- Carries the lift force of a vertical ram.
- Datum: the ram's upper end for lengths, the ram's face for height, the pitch line for depth.
- Pinion: 16 teeth, module 1.5, left-hand helix of 19.53 degrees, 80 mm a turn. It spans 1.5 to 19.5 mm above the ram's face and runs from 44 to 614 mm below the upper end.
- Backlash: 0.1 mm, shared equally with the pinion.
- A plate on the carriage passes 20 mm above the ram's face.
- The ram has M5 threads 9 mm behind the pitch line, at 68 mm and then every 125 mm, six in all. A cross slot for a 6 mm pin lies at 37 mm.
- A lip on the ram, 2 mm high, stands 15.5 mm behind the pitch line.
- An end plate closes the upper end and takes upward thrust.
- 950 N along the rack, 370 N against the lip, 340 N towards or away from the ram's face. Dust and oil mist, no cover.
- 300 a year.

An open rack in dust needs hard teeth, so it is C45 bar with induction-hardened teeth, ground on its sides and back after straightening.

The section is 17 mm square. That leaves 3 mm under the passing plate, so the screw heads can't stand proud; each is sunk 6 mm and lies 1 mm below the face.

The teeth lean at 19.53 degrees, which turns module 1.5 into an even 5 mm pitch. Each gap is cut 0.05 mm wide for this rack's half of the backlash.

The rack is 717 mm long and butts on the end plate, which takes the upward push. The 6 mm pin pressed into it takes the downward one, and the ground back rests on the lip. The screws hold it down against the 340 N.

Both ends are bevelled by 4 mm at the teeth, which removes the thin, sharp part teeth.

The model, in CadQuery:

```python
"""Rack. The pitch line lies on y = 0 and the teeth point to -y.

x runs up from the rack's lower end, so the ram's upper end is at x = 717; z = 0 is the rack's mid height, 8.5 above the ram's face.
RAM_FOOT_X, RAM_HEAD_X and RACK_X are measured from the pinion's axis, RACK_Z and PINION_Z from the ram's axis, 30 below its face.
"""

import math
import cadquery as cq

PRESS = 0.02  # interference of a press fit
PRESSURE_ANGLE = 20
M5_CLEAR, M5_BORE = 5.5, 9.5
RAM_L = 720
RAM_W = 60
RAM_FOOT_X = -398
RAM_HEAD_X = RAM_FOOT_X + RAM_L
MODULE, RACK_PITCH = 1.5, 5
BACKLASH = 0.1
HELIX = math.degrees(math.acos(math.pi * MODULE / RACK_PITCH))  # the standard 19 deg 31' 42"
RACK_L, RACK_W = 717, 17
RACK_X = RAM_HEAD_X - RACK_L  # its upper end butts on the end plate, which takes the hanging load
RACK_HOLE_Y = 9
RACK_FIRST = 24
RACK_STEP = 125
RACK_SINK = 6
RACK_PIN_D, RACK_PIN_END = 6, 37
RACK_BEVEL = 4  # takes off the sharp part teeth at both ends
RACK_SCREWS = [RACK_FIRST + RACK_STEP * k for k in range(6)]
RACK_Z = (RAM_W + RACK_W) / 2
PINION_Z = 31.5


def rack_gap_x():
    """The first tooth gap, at the rack's mid height; the gap at the pinion takes one of its teeth."""
    return ((RACK_Z - PINION_Z) * math.tan(math.radians(HELIX)) - RACK_X) % RACK_PITCH


lean = math.tan(math.radians(HELIX))
slope = math.tan(math.radians(PRESSURE_ANGLE)) / math.cos(math.radians(HELIX))
half, root, mouth = RACK_PITCH / 4 + BACKLASH / 4, 1.25 * MODULE, -1.2 * MODULE

# one tooth gap, leaning with the helix and centred on x = 0 at mid height
profile = cq.Wire.makePolygon(
    [
        cq.Vector(s * (half - y * slope) - RACK_W * lean, y, -RACK_W)
        for s, y in ((1, mouth), (1, root), (-1, root), (-1, mouth))
    ],
    close=True,
)
gap = cq.Solid.extrudeLinear(profile, [], cq.Vector(2 * RACK_W * lean, 0, 2 * RACK_W))
gaps = cq.Compound.makeCompound(
    [
        gap.moved(cq.Location(cq.Vector(rack_gap_x() + RACK_PITCH * k, 0, 0)))
        for k in range(-1, RACK_L // RACK_PITCH + 2)
    ]
)

bevels = (
    cq.Workplane("XY")
    .pushPoints([(0, -MODULE), (RACK_L, -MODULE)])
    .polygon(4, 2 * RACK_BEVEL)
    .extrude(RACK_W, both=True)
)

rack = (
    cq.Workplane("XY")
    .box(RACK_L, RACK_W, RACK_W, centered=(False, False, True))
    .translate((0, -MODULE, 0))
    .cut(cq.Workplane(obj=gaps))
    .cut(bevels)
)

top = cq.Workplane("XY", origin=(0, 0, RACK_W / 2))
pin_hole = RACK_PIN_D - PRESS
rack = (
    rack.copyWorkplane(top)
    # rack screws
    .pushPoints([(x, RACK_HOLE_Y) for x in RACK_SCREWS])
    .cboreHole(M5_CLEAR, M5_BORE, RACK_SINK)
    # rack dowel
    .copyWorkplane(top)
    .pushPoints([(RACK_L - RACK_PIN_END, RACK_HOLE_Y)])
    .cskHole(pin_hole, pin_hole + 2 * 0.3, 90)
)

result = rack
```
